In the vehicle's nose a coil of 8 mm recovery line waits on a float's spool. We need the tube that houses it and then guides the line while a winch hauls the vehicle in. Build rate is 4 a year.

Measure forward from the face of the titanium nose frame to which the tube is fixed. The spool is 119.4 across and slides out forward. The foam of the nose surrounds the tube with a bore of 137 and ends at 153. The float's cap begins at 155.5 and must not touch, since it creeps aft by up to 1.3 at depth.

The line is anchored in the frame behind. It pulls with up to 17 kN and can lead 20 degrees to any side, over the tube's edge. It must not saw into the foam. Sea water, 61 MPa on all sides.

The frame is titanium, so the tube is too: grade 2, turned, and welded to it all round. It needs no coating that the line could rub off.

The bore is 120, which leaves the spool 0.3 mm a side. Outside it is 134, with 1.5 mm to the foam. The length of 153.5 brings the mouth half a millimetre ahead of the foam, so the line bears on metal, and leaves 2 mm to the float's cap.

At 20 degrees the line pushes sideways with 17 × sin 20° = 5.8 kN. On a lever of 153.5 that is 890 N m, and the tube's section of 84 300 mm³ sees only 11 MPa, and a weld 3 mm deep about 22. The 7 mm wall is there for the mouth, whose inner edge is rounded to 6 mm. That is a tight bend for an 8 mm rope, so the line should be inspected after each haul.

The rear outer edge has a 3 mm bevel for the weld.

CAD program (FreeCAD, mm):

```python
"""Line locker. Its rounded mouth stands ahead of the foam and is the fairlead; its bevelled end is welded to the nose frame.
The tube lies along z, which runs aft: the mouth is at z = 90.5, and the frame's face at z = 244."""

import math
import FreeCAD as App
import Part
from FreeCAD import Vector

NOSE_X = 90
SPINE_X = 264
NOSE_PLATE = 20
LOCKER_D = 134
LOCKER_BORE = 120
LOCKER_LIP = 6
LOCKER_END = SPINE_X - NOSE_PLATE
LOCKER_MOUTH = NOSE_X + 0.5

outer = LOCKER_D / 2
bore = LOCKER_BORE / 2
lip_start = Vector(bore, 0, LOCKER_MOUTH + LOCKER_LIP)
lip_end = Vector(bore + LOCKER_LIP, 0, LOCKER_MOUTH)
lip_inset = LOCKER_LIP * (1 - math.sqrt(0.5))
lip_middle = Vector(bore + lip_inset, 0, LOCKER_MOUTH + lip_inset)

outline = Part.makePolygon([
    lip_end,
    Vector(outer - 0.5, 0, LOCKER_MOUTH),
    Vector(outer, 0, LOCKER_MOUTH + 0.5),
    Vector(outer, 0, LOCKER_END - 3),
    Vector(outer - 3, 0, LOCKER_END),
    Vector(bore, 0, LOCKER_END),
    lip_start,
])
lip = Part.Arc(lip_start, lip_middle, lip_end).toShape()
half_section = Part.Face(Part.Wire(outline.Edges + [lip]))

locker = half_section.revolve(Vector(0, 0, 0), Vector(0, 0, 1), 360)

result = locker
Part.show(result)
```
